- A tilt box swings on two trunnions. This part holds one of them in the box's wall.
- Positions are measured outward from the machine's mid-plane, along the tilt axis.
- Trunnion: 129.95 mm shank; a 150 mm collar with a 2 mm root radius seats at 665. A 170 mm end plate pulls it tight from 415.
- Box plates: a 40 mm web at 425 to 465 and a 25 mm side at 590 to 615.
- Bearing centre at 741; worst load 350 kN across the axis.
- On one side, a limit cam 8 mm thick sits round the part at 647 to 655.
- The arm's bearing housing begins at 690.
- Both trunnions must lie on one line after the box is welded.
- 24 needed yearly.

The load hangs outside the box, so two plates must hold the boss as a couple. The side plate takes 350 x (741 - 445) / 157.5 = 658 kN, and the web takes 308 kN the other way.

A plain sleeve 250 mm long passes through both plates and ends at the trunnion's two clamping faces. With 240 mm outside and 130 mm bore, its modulus is 1.24 million mm³. The moment at the side plate is 350 x 0.1385 = 48 kNm, so the sleeve alone would see 39 MPa.

It is turned from S355 hollow bar, which welds well and wastes little in chips. Bore and ends keep 3 mm of stock. They are finished after welding, and the bore is cut in line with its fellow. The 2 mm chamfers clear the radius under the trunnion's collar. The 50 mm outside the side plate also carries the cam.

The part in FreeCAD (millimetres):

```python
"""Trunnion boss. z runs outward along the tilt axis; z = 0 is the inner end, 415 from the machine's mid-plane."""

import FreeCAD as App
import Part
from FreeCAD import Vector

SHOULDER_R = 2
TRUNNION_BOSS_D, TRUNNION_BOSS_X, TRUNNION_SEAT_D = 240, (415, 665), 130


def sleeve(outer_d, inner_d, length, edge=1):
    """The section of a plain sleeve with four chamfers."""
    inner_r, outer_r = inner_d / 2, outer_d / 2
    points = [
        (inner_r + edge, 0),
        (outer_r - edge, 0),
        (outer_r, edge),
        (outer_r, length - edge),
        (outer_r - edge, length),
        (inner_r + edge, length),
        (inner_r, length - edge),
        (inner_r, edge),
    ]
    return Part.Face(Part.makePolygon([Vector(r, 0, z) for r, z in points + points[:1]]))


section = sleeve(TRUNNION_BOSS_D, TRUNNION_SEAT_D, TRUNNION_BOSS_X[1] - TRUNNION_BOSS_X[0], SHOULDER_R)

result = section.revolve(Vector(0, 0, 0), Vector(0, 0, 1), 360)
Part.show(result)
```
